- Carries a 40 kg robot arm on its pedestal and takes in the supply cable.
- Datum: centre of the mounting face, z up.
- Below: a plate with four M8 threads at (±60, ±60) and two 6 mm dowels, 5 high, at (0, ±86).
- Above: the first joint's spigot, 136.9 across, ends at z 81.5. It has twelve radial M5 threads at z 88.9, the first 15° from +x, and a 4 mm dowel 3 proud at +x, z 92.5. The next link starts at z 97.5.
- A rubber band, 14 wide and 151 outside, covers those screws.
- Cable connector facing −x at z 30: nose 20.4 across, M3 screws at z 15 and 45.
- Bottom cover: 157.4 across, four M3 on a 148 circle.
- Load: 433 N m tilting and 433 N m twisting.
- Splashes, daily wiping.
- 1,500 a year.

Tilting and twisting both pass from a round spigot to four bolts, so I make a hollow flared foot. It is gravity die cast in A356 and machined only at the fits. The socket is 137 in bore and 15 deep, with a 5.5 mm wall around it. The twelve countersunk screws share the tilt at 2 x 433 / (12 x 0.0685) = 1.05 kN each.

The foot spreads to 188 across to take in the M8 bolts. A tilt along a diagonal is the worst and pulls one of them with 433 / 0.17 = 2.5 kN. Their cast pockets are spot-faced at z 13, so the washers sit flat. One dowel gets a 6.03 hole and the other a slot 7.5 long that points at the first. Two round holes would jam once their spacing is off by more than 0.03.

A flat boss on the −x side seats the connector, and a 5 mm recess below takes the cover.

CAD program (build123d, mm):

```python
"""Base."""

import math
from types import SimpleNamespace as Sizes
from build123d import *

SHOULDER_HEIGHT = 176.5
FIT = 0.02  # a side, between the spigot's dowel and its slot
LEAD = 0.5  # lead-in chamfer
RUN_GAP = 1  # between a housing's mouth and the next link
BOARD = 1.6
PIN = (4, 8)
CLEARANCE = {2.5: 2.9, 3: 3.4, 4: 4.5, 5: 5.5, 6: 6.6, 8: 9, 10: 11}
BAND = 1.5  # over its seat
BAND_PROUD = 0.5
SCREW_SINK = 0.2
DRAW = 0.1  # each thread lies so much nearer the mouth than its countersink, so the cones pull the shoulders tight
PIN_SLOT = 6.5
LARGE_SEAM = Sizes(r=75.5, spigot=68.5, seat=14, row=7.7, screw=(5, 12), count=12)  # spigots and screws
LEDGE = 3  # shoulder at the bottom of a socket
DISH, BADGE = 2.5, 1  # depth of the crown's dish, and the disc in it that hides the screws
TUBE_SEAT = 8
TUBE_STEP = 0.5
BEARING_WIDTH, BEARING_FLOAT, BEARING_LIP = 4, 0.5, 1.5  # the float takes up the stack's scatter
PLATE, READER, RING, AIR, SPACER = 4, 4, 5, 0.5, 15  # encoder stack; each ring lies on a shoulder and has a set screw
BRACKET_PILOT = 1.5
TRUNK = Sizes(name="Trunk", hole=12, bore=6.9, wire="AWG20 PTFE flex", clamps=(3, 3, 2), amps=30)


def module(**sizes):
    """One size of joint, with the heights of its stack."""
    s = Sizes(**sizes)
    s.flange_top = RUN_GAP - s.mouth
    s.flange_face = -s.mouth - RUN_GAP - s.seam.seat - 1
    s.out_z = s.flange_top - s.sink
    s.race_z = s.out_z + s.gear.out_length
    s.gear_z = s.race_z + s.gear.length
    s.input_z = s.gear_z + s.gear.input_length
    s.seat_z = s.gear_z + s.carrier_flange
    s.stack_z = s.gear_z + s.motor.setback + s.motor.winding
    s.stack_top = s.stack_z + s.motor.stack
    s.floor_z = s.stack_top + s.motor.winding + 1.5
    s.back_z = s.floor_z + BEARING_WIDTH + BEARING_FLOAT + BEARING_LIP
    s.foot_z = s.back_z - BRACKET_PILOT
    s.plate_z = s.back_z + s.bracket.height
    s.reader_z = s.plate_z + PLATE
    s.board_z = s.reader_z + SPACER
    s.post_top = s.board_z + BOARD + s.post
    s.web_z = min(s.flange_face, s.out_z - s.gear.boss_length - 3.5)
    s.flange_floor = s.out_z - s.gear.boss_length - 0.5
    s.tube_z = min(s.web_z - 2, s.flange_floor - TUBE_SEAT)
    s.out_ring_z = s.reader_z + READER + AIR
    s.tube_top = s.out_ring_z + RING + 0.5
    s.dish_floor = s.crown - DISH - BADGE
    s.winding_room = s.motor.r - s.motor.rim + 1
    s.lead_r = s.winding_room - s.motor.lead_hole / 2 - 0.2
    s.hub_top = s.input_z + s.hub_screw[1] - 5 if s.gear.input_bolts else s.stack_top + 2
    s.flats_z = s.back_z + s.brake.length - 7
    s.ring_z = s.reader_z - AIR - RING
    s.ring_bore, s.out_ring_bore = s.journal - 1.5, s.tube_bearing[0] - TUBE_STEP
    s.out_depth = s.gear.out_clear + s.gear.out_thread
    s.out_head_z = s.out_z - s.out_grip
    s.brake_head_z = s.back_z + s.brake.screw[1] - s.brake.screw[0] - 2
    return s


LARGE = module(
    name="Large", r=77, mouth=79, crown=108, rim=51, dish=44, seam=LARGE_SEAM, sink=0, out_grip=9,
    gear=Sizes(size=32, r=73.5, flange=12, race=71, length=32, bolts=66, screw=(5, 50), out=57.5, out_length=19, out_bolts=50,
               out_screw=(5, 35), out_places=16, out_clear=20.5, out_thread=8, boss=37.5, boss_length=7.5, bore=18, input=22.5, input_length=7, input_boss=0,
               input_bolts=20.25, rated=281, peak=433, grams=(2400, 1650, 450)),
    motor=Sizes(r=57.5, stack=33, winding=6.5, gap=43.5, bore=36, rim=2.8, slots=24, poles=28, setback=2, lead_hole=10,
                torque=5.6, peak=8.6, rpm=2100, grams=(725, 400, 470)),
    brake=Sizes(r=42, length=19.5, bolts=37, screw=(4, 20), torque=5, ohms=210, grams=(560, 50)),
    carrier=60.5, carrier_flange=6, seat_flange=13, journal=15, bearing=18.5, shaft_bore=12, tube=11, tube_wall=2.5, tube_bearing=(10, 13.5),
    bracket=Sizes(bore=48.5, r=51, height=22, screws=52, heat_pad=True), lead_angle=143, buses=dict(tube=TRUNK, window=TRUNK),
    ring=22, post=28, post_circle=36, board=58, window=(44, 9, 56), hub_screw=(3, 40), hub_holes=12)
LARGE.plugs = dict(tube_power=(-41, -4, 90), window_power=(26, -33, 180), motor=(-12.5, 34, -90), brake=(0, -48, 0), encoder=(-28, -36, 0),
                   tube_control=(-6, -20, 0), window_control=(24, 6, 0))
BASE_HEIGHT = SHOULDER_HEIGHT - LARGE.mouth - RUN_GAP
BASE_R, BASE_EDGE, BASE_FLARE_TOP, BASE_FLARE_R, BASE_ROOM = 94, 10, 70, 220, 69
BASE_BOLT = 60  # x and y of four M8 on a 170 circle
POCKET_R, POCKET_FLOOR, SPOT_FACE = 9, 14, 13  # the cast pocket is spot-faced for a washer
ZERO_MARK, ZERO_MARK_Z = (3, 2), 78  # a drilled dot under the band: diameter and depth
DRAFT = 2
INLET_X, INLET_Z, INLET_BOSS, INLET_HOLE, INLET_SCREWS = -94, 30, (36, 52), 21, 30
COVER_R = 79
COVER_RECESS = 5
COVER_SCREWS = 74
DOWEL, DOWEL_Y = 6, 86
DOWEL_HOLE = 7
DOWEL_PLAY, DOWEL_SLOT = 0.03, 7.5  # the base slips over one dowel with a hole, and over the other with a slot that points at the first
UP = (Align.CENTER, Align.CENTER, Align.MIN)
DOWN = (Align.CENTER, Align.CENTER, Align.MAX)


def spaced(count, start=0):
    return [start + k * 360 / count for k in range(count)]


def broken(corners):
    """An outline from its corners; a third number chamfers that corner, or leaves it sharp for the caller to round if it is negative."""
    corners = [c for c, last in zip(corners, corners[-1:] + corners) if c[:2] != last[:2]]
    points = []
    for before, corner, after in zip(corners[-1:] + corners, corners, corners[1:] + corners[:1]):
        if len(corner) == 2 or corner[2] < 0:
            points.append(corner[:2])
            continue
        for other in (before, after):
            share = corner[2] / math.dist(corner[:2], other[:2])
            points.append(tuple(c + (o - c) * share for c, o in zip(corner[:2], other[:2])))
    return points


def half_section(corners, plane=Plane.XZ):
    """The sketch of a round piece, from (radius, z) corners."""
    with BuildSketch(plane) as sketch:
        with BuildLine():
            Polyline(*broken(corners), close=True)
        make_face()
        for r, z, size in (c for c in corners if len(c) > 2 and c[2] < 0):
            fillet(sketch.vertices().sort_by_distance((r, z, 0))[0], -size)
    return sketch.sketch


def radial(r, angle, z):
    """A place on a round wall, its z pointing outward."""
    return Rot(0, 0, angle) * Pos(r, 0, z) * Rot(0, 90, 0)


def seam_screws(seam, draw=DRAW):
    """The heads of a seam's screws, or without draw their countersinks; the socket ends at z = 0 and opens toward +z."""
    return [radial(seam.r - BAND - SCREW_SINK + draw, a, draw - seam.row) for a in spaced(seam.count, 180 / seam.count)]


def countersunk_hole(d, depth):
    """Clearance hole and seat for ISO 10642, the head's top at z = 0."""
    head, hole = 1.12 * d, CLEARANCE[d] / 2
    with BuildPart() as tool:
        revolve(half_section([(0, -depth), (hole, -depth), (hole, hole - head), (head + SCREW_SINK + 0.05, SCREW_SINK + 0.05), (0, SCREW_SINK + 0.05)]))
    return tool.part


def socket_holes(seam, place):
    hole = countersunk_hole(seam.screw[0], seam.r - seam.spigot)
    with BuildPart() as slot, Locations((seam.spigot - 1, 0, 0)):
        Box(seam.r - seam.spigot, PIN[0] + 2 * FIT, PIN_SLOT, align=(Align.MIN, Align.CENTER, Align.MAX))
    return [place * slot.part, *(place * head * hole for head in seam_screws(seam, 0))]


def socket_bore(seam, depth):
    return half_section([(0, 0.2), (seam.spigot + LEAD + 0.2, 0.2), (seam.spigot, -LEAD), (seam.spigot, -depth), (0, -depth)])


def base_skin(stock=0):
    """The flared foot, solid, with its four bolt pockets and the inlet's boss."""
    neck, seat_z = LARGE_SEAM.r - BAND_PROUD, BASE_HEIGHT - LARGE_SEAM.seat
    lean = math.tan(math.radians(DRAFT))
    with BuildPart() as foot:
        with BuildSketch(Plane.XZ):
            with BuildLine():
                Polyline((neck + 0.5, BASE_FLARE_TOP), (neck, seat_z), (0, seat_z), (0, -stock), (BASE_R + stock * lean, -stock), (BASE_R - BASE_EDGE * lean, BASE_EDGE))
                RadiusArc((BASE_R - BASE_EDGE * lean, BASE_EDGE), (neck + 0.5, BASE_FLARE_TOP), BASE_FLARE_R)
            make_face()
        revolve()
        width, height = INLET_BOSS
        roof = (BASE_FLARE_TOP - height) / (4 - neck - INLET_X)
        with BuildPart():
            for z, x in ((-stock, INLET_X - 2 * stock), (height - stock * roof, INLET_X - stock), (BASE_FLARE_TOP, 4 - neck)):
                with BuildSketch(Plane.XY.offset(z)), Locations((x, 0)):
                    Rectangle(-INLET_X / 2, width - 2 * z * lean, align=(Align.MIN, Align.CENTER))
            loft(ruled=True)
        with BuildSketch(Plane.XY.offset(POCKET_FLOOR)), GridLocations(2 * (BASE_BOLT - POCKET_R) + 60, 2 * (BASE_BOLT - POCKET_R) + 60, 2, 2):
            RectangleRounded(58, 58, POCKET_R + 2)
        extrude(amount=BASE_FLARE_TOP - POCKET_FLOOR, taper=-DRAFT, mode=Mode.SUBTRACT)
    return foot.part


INLET = Pos(INLET_X, 0, INLET_Z) * Rot(0, -90, 0)
INLET_HOLES = [INLET * Pos(side * INLET_SCREWS / 2, 0, 0) for side in (1, -1)]
ZERO_DOT = radial(LARGE_SEAM.r, -90, ZERO_MARK_Z)
BASE_BOLTS = [(x * BASE_BOLT, y * BASE_BOLT) for x, y in ((1, 1), (-1, 1), (-1, -1), (1, -1))]
LARGE.leads = Sizes(phase="AWG12 PTFE", pitch=3, amps=23,  # with the free lengths
                    free=dict(motor=75, brake=80, encoder=60, tube_power=55, window_power=54, tube_control=47, window_control=50, window=80))

top, seam = Pos(0, 0, BASE_HEIGHT), LARGE_SEAM
with BuildPart() as base:
    add(base_skin())
    with Locations(top):
        Cylinder(seam.r - BAND, seam.seat, align=DOWN)
    revolve(half_section([(0, 0), (COVER_R, 0), (COVER_R, COVER_RECESS), (BASE_ROOM, COVER_RECESS),
                          (seam.spigot - LEDGE, BASE_HEIGHT - seam.seat - 1), (0, BASE_HEIGHT - seam.seat - 1)]), mode=Mode.SUBTRACT)
    revolve(top * socket_bore(seam, seam.seat + 1), mode=Mode.SUBTRACT)
    add(socket_holes(seam, top), mode=Mode.SUBTRACT)
    with Locations((0, 0, SPOT_FACE)), Locations(*BASE_BOLTS):
        Cylinder(CLEARANCE[8] / 2, SPOT_FACE, align=DOWN, mode=Mode.SUBTRACT)
        Cylinder(POCKET_R, BASE_FLARE_TOP, align=UP, mode=Mode.SUBTRACT)
    with Locations(ZERO_DOT):
        Cylinder(ZERO_MARK[0] / 2, ZERO_MARK[1], align=DOWN, mode=Mode.SUBTRACT)
    with BuildSketch():
        with Locations((0, DOWEL_Y)):
            Circle((DOWEL + DOWEL_PLAY) / 2)
        with Locations((0, -DOWEL_Y)):
            SlotOverall(DOWEL_SLOT, DOWEL + DOWEL_PLAY, rotation=90)
    extrude(amount=DOWEL_HOLE, mode=Mode.SUBTRACT)
    with Locations((0, 0, COVER_RECESS)), PolarLocations(COVER_SCREWS, 4, 20):
        Cylinder(1.5, 8, align=UP, mode=Mode.SUBTRACT)
    with Locations(INLET):
        Cylinder(INLET_HOLE / 2, 30, align=DOWN, mode=Mode.SUBTRACT)
    with Locations(*INLET_HOLES):
        Cylinder(1.5, 9, align=DOWN, mode=Mode.SUBTRACT)

result = base.part
```
